Closing the rear of a splashed servo motor, this part carries a bearing, a resolver and the cable receptacles; 6,000 a year. From the stator housing's rear face, which has a 106 mm bore and a 4 mm dowel 51 mm sideways and 30 mm down, a 47 mm bearing with 226 N on it lies from -10 to 4 mm and slides against a spring needing 2 mm, a 37 mm resolver seats from 10 to 22 mm with a 40 x 2 mm flange behind, winding sockets of 7.4 x 16.4 and 5.4 x 7.4 mm pass through 38.5 and 36 mm to either side, and a cover with a 104 mm spigot and M4 screws at 51 x 26 mm joins at 37 mm. Four M5 tie bolts at 30 x 51 mm pull 4 kN each under their heads here, two receptacles with M3 screws on 19.8 mm squares stand on top, 33.5 mm apart and 16 mm back, and an M4 earth screw is needed. Four M8 bolts, on a 130 mm circle in the motor's front flange, are put in and tightened from behind, so this part's corners must leave their heads a way past.

Each tie bolt's 4 kN bears through a 10 mm washer round a 5.5 mm hole, which is 73 MPa cold and more when hot. I choose A356, gravity die-cast, because it can be heat-treated to T6.

The bearing seat, 47.02 mm, and the resolver seat, 37.02 mm, are bored in line, so the resolver runs true to the shaft. The bearing seat ends 2 mm behind the bearing, which leaves the spring its room, and a groove in it takes an O-ring that stops the sliding ring from creeping round. The resolver's recess is 1.8 mm deep, so its 2 mm flange stands 0.2 mm proud and the clamp washers bear on it.

Six ribs tie the hub to the shell across a web. Two windows, about 12 x 23 mm at their narrowest, let the sockets through. A flat pad 70 mm wide, 63.5 mm above the axis, carries both receptacles over 16 mm ways.

CAD program (CadQuery, mm):

```python
"""Rear shield."""

import cadquery as cq
from math import cos, radians, sin, sqrt, tan

FRAME = 116
BOLT_CIRCLE = 130
FRONT_JOINT = 18
REAR_BEARING_AT = 134
REAR_JOINT = 144
RESOLVER_AT = 154
COVER_JOINT = 181
RELIEF_R = 8.5  # room for an M8 head behind each bolt hole
RIBBED_W = 60
LOBE_R = 4
PAD_W, PAD_TOP = 70, 63.5
REGISTER_D, STATOR_D = 104, 106
REGISTER_L, REGISTER_WALL, REGISTER_PLAY = 5.5, 3.5, 0.04
RING_GROOVE_W = 2.1
RING_GROOVE_DEPTH = 1.15
RING_AT = 2.6  # from the joint face
LEAD_IN = 0.5
LOBE_NEAR, LOBE_FAR = 30, 51
CORNERS = ((1, 1), (-1, 1), (-1, -1), (1, -1))
TIE_SPOTS = [(x * LOBE_NEAR, y * LOBE_FAR) for x, y in CORNERS]
COVER_SPOTS = [(x * LOBE_FAR, y * 26) for x, y in CORNERS]
TIE_L, TIE_HOLE, TIE_HEAD_HOLE, TIE_GRIP = 168, 5.5, 10.5, 11
TIE_WASHER_T = 1
TIE_SEAT = FRONT_JOINT - TIE_GRIP + TIE_L - TIE_WASHER_T
DOWEL_SPOT = (LOBE_FAR, -LOBE_NEAR)  # one at each end of the housing clocks the shields
DOWEL_HOLE = 4.1
DOWEL_EDGE = 0.3
DOWEL_HOLE_DEPTH = 5
STOCK = 1.2
PAD_STOCK = 2
DRAFT, CORE_DRAFT = 1, 2
CAST_R, FOOT_R = 1.5, 0.8
WEB_T = 6
RIB_T = 3
RIB_TOP = 16
REAR_HUB_D, RESOLVER_HUB_D = 55, 45
RIB_ANGLES = range(30, 360, 60)
WINDOW_R, WINDOW_W, WINDOW_L = 38.5, 13, 24  # for the phase socket and the sensor socket
EARTH_ANGLE, EARTH_R, EARTH_BOSS_D, EARTH_TOP, EARTH_THREAD = 210, 41, 10, 17, 9
COVER_THREAD = 11
REAR_BEARING_D, REAR_BEARING_W = 47, 14  # 6204
FLOAT_PLAY = 0.02  # H7
CREEP_RING_AT = REAR_BEARING_AT + 3  # an O-ring keeps the floating ring from creeping round
SPRING_ROOM = 2
RESOLVER_D = 37
RESOLVER_PILOT, RESOLVER_FLANGE_D, RESOLVER_FLANGE_T = 12, 40, 2
CLAMP_ANGLES, CLAMP_R, CLAMP_BOSS_D, CLAMP_THREAD = (30, 150, 270), 23.2, 8, 8
FLANGE_PROUD = 0.2  # above the hub, so that the washers bear on the flange
PLUG_AT, PLUG_GAP = 160, 33.5
PLUG_HOLES = 19.8
PLUG_WAY_D = 16
PLUG_WAY_DEPTH = 21
PLUG_SCREW_DEPTH = 6
PITCH = {3: 0.5, 4: 0.7, 5: 0.8, 6: 1}
DRILLED_PAST = {3: 1.5, 4: 2.5, 5: 2.5, 6: 5}  # the tap drill beyond the thread


def polar(r, angle):
    return r * cos(radians(angle)), r * sin(radians(angle))


def level(z):
    return cq.Workplane("XY", origin=(0, 0, z))


def placed(tool, workplane, spots):
    """Copies of a tool at those spots of a workplane."""
    return workplane.pushPoints(spots).eachpoint(lambda loc: tool.val().moved(loc), True)


def rounded_polygon(points, rounded=(), radius=FOOT_R):
    """rounded: the numbers of the corners that get a radius."""
    section = cq.Sketch().polygon([*points, points[0]])
    for k in rounded:
        corner = cq.selectors.NearestToPointSelector((*points[k], 0))
        section = section.reset().vertices(corner).fillet(radius)
    return section.reset()


def turned(points, rounded=(), radius=FOOT_R):
    """A section of (radius, z) points, revolved about Z."""
    section = rounded_polygon(points, rounded, radius)
    return cq.Workplane("XZ").placeSketch(section).revolve(360, (0, 0, 0), (0, 1, 0))


def tapped_hole(d, thread):
    """A blind hole down from z = 0: the thread at its major diameter, then the tap drill and its point."""
    core, depth = (d - PITCH[d]) / 2, thread + DRILLED_PAST[d]
    return turned([(0, 0), (d / 2, 0), (d / 2, -thread), (core, -thread), (core, -depth), (0, -depth - core * tan(radians(20)))])


def pin_hole(d, depth, point=118):
    """A blind hole down from z = 0, with a lead-in and the drill's point."""
    r = d / 2
    return turned([(0, 0), (r + DOWEL_EDGE, 0), (r, -DOWEL_EDGE), (r, -depth), (0, -depth - r / tan(radians(point / 2)))])


def register_points(bore, face, way):
    """The outside of a spigot for that bore, from its joint face to its tip, with the O-ring groove."""
    r = (bore - REGISTER_PLAY) / 2
    root = bore / 2 - RING_GROOVE_DEPTH
    near, far = RING_AT - RING_GROOVE_W / 2, RING_AT + RING_GROOVE_W / 2
    steps = [(r, 0), (r, near), (root, near), (root, far), (r, far), (r, REGISTER_L - LEAD_IN), (r - LEAD_IN, REGISTER_L)]
    return [(x, face + way * z) for x, z in steps]


def register_cut(bore, face, way):
    """All that the lathe takes from a joint face and its spigot."""
    inner, clear = bore / 2 - REGISTER_WALL - 2, face + way * (REGISTER_L + 2)
    return turned([(FRAME, face), *register_points(bore, face, way), (inner, face + way * REGISTER_L), (inner, clear), (FRAME, clear)])


def cast_ring(inner, outer, face, tip):
    """A drafted ring that stands on a face of a casting, with a radius at both feet; with no inner radius, a hub."""
    lean, sunk = abs(tip - face) * tan(radians(CORE_DRAFT)), face + (0.3 if tip < face else -0.3)
    outside = [(outer, tip), (outer + lean, face), (outer + lean + 1, face), (outer + lean + 1, sunk)]
    if not inner:
        return turned([*outside, (0, sunk), (0, tip)], rounded=[1])
    return turned([*outside, (inner - lean - 1, sunk), (inner - lean - 1, face), (inner - lean, face), (inner, tip)], rounded=[1, 6])


def cast_boss(d, face, tip):
    return cast_ring(0, d / 2, face, tip)


def spigot_blank(bore, face, way, stock=STOCK):
    return cast_ring(bore / 2 - REGISTER_WALL, bore / 2 + stock, face, face + way * REGISTER_L)


BOLT_AT = BOLT_CIRCLE / 2 / sqrt(2)
LOBE_EDGE = BOLT_AT - RELIEF_R


def lobed_outline(pad_top):
    """The outline of rear shield and cover: bevelled at the sides like the housing, with full lobes round the tie screws."""
    lobe, inside = 2 * LOBE_EDGE, LOBE_EDGE + 1
    lobes = cq.Sketch().rect(lobe, FRAME).vertices().fillet(LOBE_R).reset()
    return (
        cq.Sketch()
        .rect(FRAME, lobe)
        .vertices().chamfer(LOBE_EDGE - RIBBED_W / 2)
        .reset()
        .vertices().fillet(LOBE_R)
        .reset()
        .face(lobes)
        .clean()
        .vertices(cq.selectors.BoxSelector((-inside, -inside, -1), (inside, inside, 1)))
        .fillet(RELIEF_R)
        .reset()
        .push([(0, pad_top / 2)])
        .rect(PAD_W, pad_top)
        .reset()
        .clean()
    )


REAR_L = COVER_JOINT - REAR_JOINT
REAR_HUB_FROM = REAR_BEARING_AT - REAR_JOINT - 1
SPRING_SEAT = REAR_BEARING_AT + REAR_BEARING_W + SPRING_ROOM - REAR_JOINT
RESOLVER_SEAT = RESOLVER_AT + RESOLVER_PILOT - REAR_JOINT
REAR_HUB_TO = RESOLVER_SEAT + RESOLVER_FLANGE_T - FLANGE_PROUD
CLAMP_SPOTS, EARTH_SPOT = [polar(CLAMP_R, angle) for angle in CLAMP_ANGLES], polar(EARTH_R, EARTH_ANGLE)
RESOLVER_RECESS_R = RESOLVER_FLANGE_D / 2 + 0.5
HUB_FACE_R = CLAMP_R + CLAMP_BOSS_D
MOUTH_FROM = REAR_L - REGISTER_L - 1
PLUG_SPOTS = [(-PLUG_GAP / 2, 0), (PLUG_GAP / 2, 0)]
PLUG_SCREW_SPOTS = [(at + x * PLUG_HOLES / 2, y * PLUG_HOLES / 2) for at, _ in PLUG_SPOTS for x, y in CORNERS]
PAD_PLANE = cq.Plane(origin=(0, PAD_TOP, PLUG_AT - REAR_JOINT), xDir=(-1, 0, 0), normal=(0, 1, 0))


def rear_room():
    """The core of the rear shield: the room round the resolver's hub, its ribs and bosses."""
    top, hub_to, lean = REAR_L + STOCK, REAR_HUB_TO + STOCK, tan(radians(CORE_DRAFT))
    wall, hub = REGISTER_D / 2 - STOCK, RESOLVER_HUB_D / 2
    foot = RIB_T / 2 + (RIB_TOP - WEB_T) * lean
    half = [(RIB_T / 2, RIB_TOP), (foot, WEB_T), (foot + 2, WEB_T), (foot + 2, WEB_T - 1)]
    section = rounded_polygon([*half, *[(-y, z) for y, z in reversed(half)]], rounded=[0, 1, 6, 7])
    rib = cq.Workplane("YZ", origin=(hub - 2, 0, 0)).placeSketch(section).extrude(wall - hub + 3)

    room = turned([(0, top), (wall, top), (wall - (top - WEB_T) * tan(radians(DRAFT + 0.5)), WEB_T), (REAR_HUB_D / 2 + 0.5, WEB_T),
                   (hub + (hub_to - RIB_TOP + 3) * lean, RIB_TOP - 3), (hub, hub_to), (0, hub_to)], rounded=[2, 3, 4], radius=CAST_R)
    for angle in RIB_ANGLES:
        room = room.cut(rib.rotate((0, 0, 0), (0, 0, 1), angle))
    room = room.cut(placed(cast_boss(CLAMP_BOSS_D, WEB_T, hub_to), level(0), CLAMP_SPOTS))
    return room.cut(placed(cast_boss(EARTH_BOSS_D, WEB_T, EARTH_TOP + STOCK), level(0), [EARTH_SPOT]))


def rear_shield_casting():
    """Lobed shell with the connector pad, a web with two windows for the stator's sockets, and the hub. The die parts at the front joint face."""
    top, hub_from, hub_to, floor = REAR_L + STOCK, REAR_HUB_FROM - STOCK, REAR_HUB_TO + STOCK, SPRING_SEAT - STOCK
    seat, bore, lean = REAR_BEARING_D / 2 - STOCK, RESOLVER_D / 2 - STOCK, tan(radians(CORE_DRAFT))
    hub_core = turned([(0, hub_from), (seat, hub_from), (seat - (floor - hub_from) * lean, floor), (bore - (hub_to - floor) * lean, floor),
                       (bore, hub_to), (0, hub_to)], rounded=[2])
    windows = (
        level(WEB_T)
        .pushPoints([(-WINDOW_R, 0), (WINDOW_R, 0)])
        .slot2D(WINDOW_L, WINDOW_W, 90)
        .extrude(-WEB_T - STOCK, taper=2 * CORE_DRAFT)
    )
    return (
        level(-STOCK)
        .placeSketch(lobed_outline(PAD_TOP + PAD_STOCK))
        .extrude(top + STOCK, taper=DRAFT)
        .union(spigot_blank(STATOR_D, -STOCK, -1))
        .union(cast_ring(0, REAR_HUB_D / 2, -STOCK, hub_from))
        .cut(rear_room())
        .cut(hub_core)
        .cut(windows)
    )


seat, bore, recess = (REAR_BEARING_D + FLOAT_PLAY) / 2, (RESOLVER_D + FLOAT_PLAY) / 2, RESOLVER_RECESS_R
mouth, hub = REGISTER_D / 2, HUB_FACE_R
shield = rear_shield_casting().cut(register_cut(STATOR_D, 0, -1))

# bearing seat and resolver seat in line, hub face, cover register and rear face
shield = shield.cut(
    turned([(0, REAR_HUB_FROM - 2), (hub, REAR_HUB_FROM - 2), (hub, REAR_HUB_FROM), (seat + LEAD_IN, REAR_HUB_FROM),
            (seat, REAR_HUB_FROM + LEAD_IN), (seat, SPRING_SEAT), (bore, SPRING_SEAT), (bore, RESOLVER_SEAT - LEAD_IN),
            (bore + LEAD_IN, RESOLVER_SEAT), (recess, RESOLVER_SEAT), (recess, REAR_HUB_TO), (hub, REAR_HUB_TO), (hub, MOUTH_FROM),
            (mouth, MOUTH_FROM), (mouth, REAR_L - 2 * LEAD_IN), (mouth + LEAD_IN, REAR_L), (FRAME, REAR_L), (FRAME, REAR_L + 2),
            (0, REAR_L + 2)])
)
shield = shield.cut(
    level(CREEP_RING_AT - REAR_JOINT - RING_GROOVE_W / 2).circle(REAR_BEARING_D / 2 + RING_GROOVE_DEPTH).extrude(RING_GROOVE_W)
)

front_face = cq.Workplane(cq.Plane(origin=(0, 0, 0), xDir=(1, 0, 0), normal=(0, 0, -1)))
dowel_hole = pin_hole(DOWEL_HOLE, DOWEL_HOLE_DEPTH).rotate((0, 0, 0), (1, 0, 0), 180)
shield = shield.cut(dowel_hole.translate((*DOWEL_SPOT, 0)))
shield = (
    shield.copyWorkplane(level(REAR_L))
    .pushPoints(TIE_SPOTS)
    .cboreHole(TIE_HOLE, TIE_HEAD_HOLE, COVER_JOINT - TIE_SEAT)
)
shield = shield.cut(placed(tapped_hole(4, COVER_THREAD), level(REAR_L), COVER_SPOTS))
shield = shield.cut(placed(tapped_hole(3, CLAMP_THREAD), level(REAR_HUB_TO), CLAMP_SPOTS))
shield = shield.cut(level(EARTH_TOP).pushPoints([EARTH_SPOT]).circle(EARTH_BOSS_D / 2 + 1).extrude(2))
shield = shield.cut(placed(tapped_hole(4, EARTH_THREAD), level(EARTH_TOP), [EARTH_SPOT]))

# connector pad
shield = shield.cut(cq.Workplane(PAD_PLANE).rect(FRAME, FRAME).extrude(3))
shield = shield.cut(cq.Workplane(PAD_PLANE).pushPoints(PLUG_SPOTS).circle(PLUG_WAY_D / 2).extrude(-PLUG_WAY_DEPTH))
shield = shield.cut(placed(tapped_hole(3, PLUG_SCREW_DEPTH), cq.Workplane(PAD_PLANE), PLUG_SCREW_SPOTS))

result = shield
```
